Up to six thin wires pass through the middle of a robot joint, and this piece keeps them off the motor's hollow shaft, which spins round it at 3,030 rpm with a 19 mm bore from 4.5 to 108.5 mm above the piece's lower end. It turns with the joint's output at up to 30 rpm: its lower end is fixed in a flange bore of 17.44 mm, 4 mm deep, with a 16 mm opening below, and its upper end runs greased in a brass bush of 17.48 mm bore that starts at 113.5 mm, on a circuit board whose top is at 116.3 mm. An encoder hub of 17.42 mm bore is slid on from above, sits from 109.1 to 112.9 mm, and needs up to 0.5 mm of travel downward for setting, after which two M2 set screws, 90° apart at 110.6 mm, clamp it to the tube; 9,000 are needed a year.

The tube needs a thin wall, a straight axis and a smooth journal. Stainless 304 tube, turned at the ends, gives all three, runs well on brass, and needs no coating that would change the fits.

The middle is 18 mm outside and 16 mm inside. That leaves 0.5 mm a side to the spinning shaft and a wide, smooth bore for wires that twist. Both ends are turned down to 17.4 mm. The lower one has a bond gap of 0.02 mm a side, small enough to centre it. The upper journal starts at 108.1 mm, 1 mm below the hub's place, so the hub can move down for setting. Its wall is still 0.7 mm, and in running it carries almost no load. The hub's set screws could dent it, though: at 0.2 Nm an M2 screw presses with about 500 N. They are therefore turned in to only 0.02 Nm, about 50 N each, and held by thread locker.

The length of 116.3 mm ends the tube level with the board's top. Chamfers at both ends of the bore protect the wires.

The part in build123d (millimetres):

```python
"""Large cable tube. Turns with the output: keeps the wires off the motor shaft and carries the output encoder's ring hub on its upper journal.
One turned end is bonded into the flange in a centring jig, and the other runs in the tube bush."""

import math
from types import SimpleNamespace
from build123d import *

SHOULDER_HEIGHT = 89.2
UPPER_ARM = 425
FOREARM = 392.25
WRIST_SIDE = 109.15
POSE = {"base": -12, "shoulder": -169, "elbow": -110, "wrist 1": -83, "wrist 2": -103, "wrist 3": 90}
RATIO, EFFICIENCY = 101, 0.83  # a 100:1 gear whose flexspline is held and whose circular spline turns
PITCH = {2: 0.4, 2.5: 0.45, 3: 0.5, 4: 0.7, 6: 1, 8: 1.25, 10: 1.5}
LARGE = SimpleNamespace(
    name="Large", r=58, out=69.2, port=66.65, top=68, rim_z=42, slant=16.5, sweep=60, flange_rim=4,
    post_r=49.5, post_angles=(45, 135, 225, 315), cap_seat=60, cap_ribs=(),
    # Cap sections: x and z at the back, x and z on the port's side, half the width
    cap_rows=((-57.2, 40, 57.2, 62.6, 57.2), (-56.2, 53, 56, 64.3, 56.1), (-54.5, 62, 54.2, 65.8, 54.4), (-51.5, 66.4, 51.5, 67, 51.5), (-46, 68, 46, 68, 46)),
    screw=4, bolt_r=51, bolt_pitch=30, locator_back=4, locator_sink=3, locator_seat=6,
    wall=4, port_r=46, spigot=6.5, spigot_wall=3, hub_r=42.5, hub=7, keyhole=8.6, twist=8, flange_screw=12, slide_ring=(55.3, 56.3),
    gear_size=25, gear_r=55, ring=12, roller_from=22.5, gear_end=41, brim=3.3, teeth_r=32, gear_screws=12, gear_screw=25,
    ring_bolt_r=38.5, ring_screws=16, ring_screw=25, brim_oring=90, ring_oring=67, cord=1.5,
    shaft_r=12.5, shaft_bore=19, flats=22.4, cam_flats=22.5, tube_r=9, seal=(32, 4), land_r=11, end_seal=(28, 4),
    bearing=("6805", 37, 7, 28.8), clamp_screw=8, clip=(1.2, 22.9), clip_lug=4.4, clip_room=34,
    stator_r=42.5, stator=34, rotor_r=24, deck=22, carrier_bolt_r=48.5, carrier_screw=14, flat_x=44, lead_r=35, lead_angle=-25, lead_pitch=2.1, notch=(31.5, 45, 14),
    star_r=28, lobe_root=7.5, disc_spring=(0.8, 0.75), spring_set=0.34, wave_washer=(4, 0.4), bush_rise=8, grommet_bore=2.5,
    board_r=53.4, sockets={"J1": (-46, -1), "J2": (17.5, -3), "J3": (12, -20), "J4": (-24, 9), "J5": (33, 7)},
    torque_constant=0.12, amps=12, peak_amps=15, gear_torque=(140, 204, 369), peak=150, lead_wire="AWG16 PTFE", lead_length=46)
SMALL = SimpleNamespace(
    name="Small", r=37.5, out=51.3, port=43.35, top=55, rim_z=24.8, slant=22, sweep=43, flange_rim=3,
    post_r=29, post_angles=(60, 180, 300), cap_seat=49.6, cap_ribs=(155, 180, 205),
    cap_rows=((-36.7, 25, 36.8, 45, 36.9), (-35.8, 38.5, 35.6, 48.3, 36.1), (-34.4, 48.5, 33.6, 51.3, 34.6), (-31.4, 53.2, 30.4, 53.6, 31.5), (-26, 55, 25, 55, 26)),
    screw=3, bolt_r=32, bolt_pitch=36, locator_back=2.7, locator_sink=0.3, locator_seat=3.5,
    wall=3.5, port_r=28, spigot=4.3, spigot_wall=2.5, hub_r=25.5, hub=6, keyhole=6.8, twist=10, flange_screw=8, slide_ring=(35.4, 36.2),
    gear_size=14, gear_r=35, ring=6, roller_from=15.5, gear_end=30.5, brim=2.4, teeth_r=17.5, gear_screws=8, gear_screw=20,
    ring_bolt_r=22, ring_screws=8, ring_screw=16, brim_oring=55, ring_oring=36.5, cord=1,
    shaft_r=8.5, shaft_bore=13, flats=14.6, cam_flats=15.4, tube_r=6, seal=(23, 3), land_r=7.5, end_seal=(21, 3),
    bearing=("6803", 26, 5, 19.9), clamp_screw=6, clip=(1, 15.2), clip_lug=3.7, clip_room=24.6,
    stator_r=25, stator=20, rotor_r=14, deck=12, carrier_bolt_r=29, carrier_screw=12, flat_x=26, lead_r=22, lead_angle=-40, lead_pitch=1.3, notch=(19.7, 30, 9),
    star_r=19, lobe_root=5, disc_spring=(0.5, 0.55), spring_set=0.2, wave_washer=(3, 0.3), bush_rise=6, grommet_bore=1.7,
    board_r=33, sockets={"J1": (-18.5, -1), "J2": (15, -4), "J3": (14, -14.5), "J4": (-18.5, 7.5), "J5": (15, 5.5)},
    torque_constant=0.075, amps=2.5, peak_amps=5, gear_torque=(14, 36, 70), peak=28, lead_wire="AWG22 PTFE", lead_length=60)
SEAL_GAP = 5
CARRIER = 6.5
CARRIER_LIP = 1.5
PRELOAD_GAP = 1
SHAFT_END_GAP = 0.5
TUBE_SEAT = -1
TUBE_WALL = 1
TUBE_STEP = 0.3
STAR = 1.2
WASHER = 0.5
PIN_HOLE_DEPTH = 5
BOARD = 1.6
LOWER_POST = 16
UPPER_POST = 11
DISC = 0.8
DISC_GAP = 2.2
LINE_PITCH = 0.1074
MAGNET_RING = 1
RING_HUB = 3
RING_READER = (4, 4, 1.2)
RING_GAP = 0.4
DISC_READER = (4, 5.1, 3.2)
for j in (LARGE, SMALL):
    j.rated = min(int(j.torque_constant * j.amps * RATIO * EFFICIENCY), j.gear_torque[0])
    j.end = -j.out + j.flange_rim + SEAL_GAP
    j.shoulder = -j.out + j.gear_end
    j.flange_angles = [a for a in range(0, 360, j.bolt_pitch) if a % 180]
    j.flange_thread = j.flange_screw - j.flange_rim + 2 * PITCH[j.screw]
    j.gear_thread = j.gear_screw - j.gear_end + j.roller_from + 2 * PITCH[j.screw]
    j.carrier_thread = j.carrier_screw - CARRIER + 2 * PITCH[j.screw]
    j.bearing_r, j.bearing_width, j.lip_r = j.bearing[1] / 2, j.bearing[2], j.seal[0] / 2 - 1
    j.front_seat = j.shoulder + j.seal[1] + 1.3
    j.front_bearing, j.hub_top = j.front_seat + PRELOAD_GAP, j.front_seat + j.bearing_width
    j.stator_z = j.deck - 2.5 - j.stator
    j.rotor_z, j.rotor = j.stator_z + 3, j.stator - 6
    j.carrier_top, j.carrier_r = j.deck + CARRIER, j.r - j.wall - 1
    j.rear_bearing = j.carrier_top - CARRIER_LIP - j.bearing_width
    j.abutment_r, j.clamp_bolt_r, j.clamp_r = j.bearing_r - 1.3, j.bearing_r + 3.3, j.bearing_r + 5.6
    j.neck_r, j.rotor_seat_r = j.shaft_r - 0.5, j.shaft_r + 1.25
    j.cam_z = -j.out + j.hub + 5
    j.star_z = j.carrier_top + 1.3
    j.clip_z, j.nut_z = j.cam_z - j.clip[0], j.star_z + STAR + WASHER + sum(j.disc_spring) - j.spring_set
    j.board_z = j.carrier_top + LOWER_POST
    j.board_top, j.board_flat = j.board_z + BOARD, j.flat_x - 3
    j.seal_floor, j.land_top = j.hub - j.end_seal[1], j.cam_z - 2.9
    j.shaft_end, j.shaft_top = j.seal_floor + SHAFT_END_GAP - j.out, j.board_z - DISC_READER[2] - DISC_GAP - DISC
    j.hub_seat_r, j.key_z, j.thread_z = j.neck_r - 0.5, j.star_z - 2 * WASHER, j.star_z + STAR + WASHER
    j.journal_r, j.bush_r, j.bush_top = j.tube_r - TUBE_STEP, j.tube_r + 0.6, j.board_top + j.bush_rise
    j.magnet_r, j.magnet_z = j.tube_r + 4.5, j.board_z - RING_READER[2] - RING_GAP - MAGNET_RING
    j.ring_reader_r, j.disc_reader_r = j.magnet_r - 0.5, j.magnet_r + 4
    j.magnet_bore, j.lines = 2 * j.tube_r + 2, round(2 * math.pi * j.disc_reader_r / LINE_PITCH)
    j.pin_r, j.pin_z = j.star_r + 1.7, j.carrier_top - PIN_HOLE_DEPTH
    j.post_top = j.board_top + UPPER_POST
FOOT_HEIGHT = SHOULDER_HEIGHT - LARGE.out
FOOT_CLOCK = 45
ELBOW_SIDE = LARGE.out + LARGE.port + SMALL.out + SMALL.port - WRIST_SIDE
ADAPTER_FACE = ELBOW_SIDE - LARGE.out
AXIS_HEIGHT = 790


def frame(origin, x, z):
    return Location(Plane(origin, x, z))


def spin(angle):
    return Rot(0, 0, angle)


def up(z):
    return Pos(0, 0, z)


def port_face(j):
    return frame((j.port, 0, 0), (0, 0, 1), (1, 0, 0))


FOOT_AT = frame((0, 0, AXIS_HEIGHT), (0, -1, 0), (1, 0, 0))
BASE_AT = FOOT_AT * up(SHOULDER_HEIGHT) * spin(POSE["base"])
SHOULDER_AT = BASE_AT * frame((LARGE.port + LARGE.out, 0, 0), (0, -1, 0), (1, 0, 0)) * spin(POSE["shoulder"])
ELBOW_AT = SHOULDER_AT * Pos(UPPER_ARM, 0, 0) * spin(180)
ADAPTER_AT = SHOULDER_AT * Pos(UPPER_ARM, 0, -ELBOW_SIDE) * spin(POSE["elbow"])
WRIST_1_AT = ADAPTER_AT * frame((FOREARM, 0, 0), (-1, 0, 0), (0, 0, -1))
WRIST_2_AT = WRIST_1_AT * up(-SMALL.out) * spin(-90 - POSE["wrist 1"]) * port_face(SMALL).inverse()
WRIST_3_AT = WRIST_2_AT * up(-SMALL.out) * spin(-POSE["wrist 2"]) * port_face(SMALL).inverse()
TOOL_AT = WRIST_3_AT * up(-SMALL.out) * spin(180 - POSE["wrist 3"])
LARGE.housings, SMALL.housings = [BASE_AT, SHOULDER_AT, ELBOW_AT], [WRIST_1_AT, WRIST_2_AT, WRIST_3_AT]
LARGE.outputs = [FOOT_AT * up(FOOT_HEIGHT) * spin(FOOT_CLOCK), BASE_AT * port_face(LARGE), ADAPTER_AT * up(ADAPTER_FACE) * spin(180)]
SMALL.outputs = [WRIST_2_AT * port_face(SMALL), WRIST_3_AT * port_face(SMALL), TOOL_AT * spin(180)]


def half_section(*corners):
    """A sketch through corners (radius, z). A third number breaks the corner: a chamfer, or a radius if it is negative."""
    with BuildSketch(Plane.XZ) as sketch:
        with BuildLine():
            Polyline([c[:2] for c in corners], close=True)
        make_face()
        for r, z, size in (c for c in corners if len(c) == 3):
            corner = sketch.vertices().sort_by_distance((r, z))[0]
            if size > 0:
                chamfer(corner, size)
            else:
                fillet(corner, -size)
    return sketch.sketch


def tube_shoulders(j):
    return j.seal_floor + 0.5 - TUBE_SEAT, j.magnet_z - RING_HUB - 1 + j.out - TUBE_SEAT


SMALL.pins = {"+48V": (1,), "GND": (2,), "BUS_A": (1,), "BUS_B": (2,)}
LARGE.pins = SMALL.pins | {"+48V": (1, 2), "GND": (3, 4)}
LARGE.wire, SMALL.wire = "AWG22 PTFE flex", "AWG26 PTFE flex"
LARGE.tails, SMALL.tails, TOOL_TAILS = {"J1": 38, "J2": 22, "J4": 40, "J5": 38}, {"J1": 27, "J2": 36, "J4": 29, "J5": 38}, {"J1": 23, "J4": 23}
j = LARGE

length, bore, low, high = j.board_top + j.out - TUBE_SEAT, j.tube_r - TUBE_WALL, *tube_shoulders(j)
with BuildPart() as tube:
    revolve(half_section((bore, 0, 0.2), (j.journal_r, 0, 0.3), (j.journal_r, low), (j.tube_r, low), (j.tube_r, high), (j.journal_r, high),
                         (j.journal_r, length, 0.3), (bore, length, 0.2)), Axis.Z)

result = tube.part
```
